Between the two posts of a rover's sensor frame, something must carry a lidar and a small camera. Researchers shift both sideways between test campaigns, with hand tools.

Origin: middle of the part; x along it.
- The posts' facing sides are 398 mm apart, and the posts are 30 mm deep.
- Angle brackets join it to each post from above and below, at 15 mm over and under the origin. Each has one 6.6 mm hole, 15 mm from the post.
- A 5 mm pin stands 5 mm out of each post, its centre 8.5 mm below the origin. The part is lowered onto both pins, which set its height.
- The lidar's block bolts on behind with two M6 screws, 20 mm apart; the camera's brackets bolt on top with two more, 60 mm apart.
- Load: 0.8 kg, three times that in jolts.
- Outdoors, ten a year.

Sensors that slide sideways ask for slots rather than holes, on the top, the back and, for the lower brackets, the underside. Slotted 30 x 30 profile in 6063 aluminium has them on all four sides. It matches the posts' depth, and puts top and bottom where the brackets expect them. It only has to be sawn to 398 mm and anodised.

The 8.2 mm slots take nuts for all the M6 screws, so nothing is drilled and any position is possible. The underside's slot has a second use: the two pins enter it at the ends, and the profile's 12 mm core rests on them. That levels the part before any screw is tight.

Strength hardly matters. A jolt of 24 N in the middle gives 24 x 0.398 / 4 = 2.4 N m. Even the core alone, with its 6.8 mm bore, would see only 9 MPa.

The part in CadQuery (millimetres):

```python
"""Crossbar."""

import cadquery as cq

RAIL = 25
PROFILE = 30
SLOTS = {PROFILE: (8.2, 2.2, 16.5, 5, 12, 6.8), RAIL: (6.2, 2, 12, 4.8, 10, 5)}  # mouth, lip, width, shoulder, core, bore
PROFILE_R, CORNER_HOLE, CORNER_INSET = 2, 4.2, 3.5
POST_X = 214
CROSSBAR_L = 2 * POST_X - PROFILE
SIDES = (-1, 1)


def grid(spacing, at=(0, 0)):
    """The corners of a screw pattern; two spots if one spacing is 0."""
    return sorted({(at[0] + i * spacing[0] / 2, at[1] + j * spacing[1] / 2) for i in SIDES for j in SIDES})


def profile_corners(size):
    """The outline of a slotted profile: x and y."""
    mouth, lip, width, shoulder, core, _ = SLOTS[size]
    top = size / 2
    half = [(mouth / 2, top), (mouth / 2, top - lip), (width / 2, top - lip), (width / 2, top - shoulder), (width / 2 - (top - shoulder - core / 2), core / 2)]
    side = [(top, top)] + half + [(-x, y) for x, y in reversed(half)]
    return [(x * c - y * s, x * s + y * c) for c, s in ((1, 0), (0, 1), (-1, 0), (0, -1)) for x, y in side]


def profile_bores(size):
    corners = grid((size - 2 * CORNER_INSET, size - 2 * CORNER_INSET)) if size == PROFILE else []
    return [((0, 0), SLOTS[size][5])] + [(spot, CORNER_HOLE) for spot in corners]


def profile(size, length):
    """A bar along x that is centred on the origin."""
    section = cq.Workplane("YZ", origin=(-length / 2, 0, 0)).polyline(profile_corners(size)).close()
    for spot, d in profile_bores(size):
        section = section.pushPoints([spot]).circle(d / 2)
    return (
        section.extrude(length)
        .edges("|X")
        .filter(lambda e: min(abs(e.Center().y), abs(e.Center().z)) > size / 2 - 0.01)
        .fillet(PROFILE_R)
    )


result = profile(PROFILE, CROSSBAR_L)
```
